- The outer wall of a hood that turns a fan's level outlet upward.
- Datum: lower edge of the inlet opening; x along the flow, y up.
- The inlet is 194 wide and 194 high. Two flat side plates stand 194 apart. An 8 thick flange round the inlet ends at x = 0, and the wall's lower end is welded to its face.
- The opposite wall leaves the inlet's top edge and turns up to x = 200. The mouth opens upward at y = 274.
- A damper vane pivots at (345, 228). Its outer half sweeps a 117 radius from level, where it shuts the mouth, to upright. The wall must clear it, but leave little leak when it is shut.
- Fan air at up to 1.5 kPa, dusty.
- Hands reach the mouth's edge when setting the damper.
- 480 a year.

Air turns with less loss along a smooth curve, so this is one strip of 2 mm S235, 194 wide and about 632 long, laser-cut flat and then rolled. At 480 a year a press tool would not pay.

The strip runs level for 204, turns 90° on a 268 inside radius, and ends with 6 of straight at the mouth. That puts its inner face at x = 472. The passage widens from 194 to 272 and slows the air as it leaves.

The vane settles how far out the wall stands. With the vane shut, its tip is about 8 from the wall, a leak I accept on a hand-set damper. As it opens, the tip swings up and away.

The curved edges are welded to the side plates and stay as cut. The two end edges are broken by 0.3 before painting, because the upper one is within reach of hands. The lower one is welded to the inlet's flange, where the break does no harm.

The part in CadQuery (millimetres):

```python
"""Hood back."""

import cadquery as cq

EDGE_BREAK = 0.3  # ground off the cut edges that a hand meets, before painting
OUTLET_WIDTH = 194
HOOD_THICK = 2
HOOD_RUN = 204
HOOD_R = 268
HOOD_HEIGHT = 274

back = (
    cq.Workplane("XY")
    .moveTo(0, -HOOD_THICK)
    .lineTo(HOOD_RUN, -HOOD_THICK)
    .tangentArcPoint((HOOD_RUN + HOOD_R + HOOD_THICK, HOOD_R), relative=False)
    .lineTo(HOOD_RUN + HOOD_R + HOOD_THICK, HOOD_HEIGHT)
    .lineTo(HOOD_RUN + HOOD_R, HOOD_HEIGHT)
    .lineTo(HOOD_RUN + HOOD_R, HOOD_R)
    .tangentArcPoint((HOOD_RUN, 0), relative=False)
    .lineTo(0, 0)
    .close()
    .extrude(OUTLET_WIDTH)
    .faces("<X or >Y")
    .edges("|Z")
    .chamfer(EDGE_BREAK)
)

result = back
```
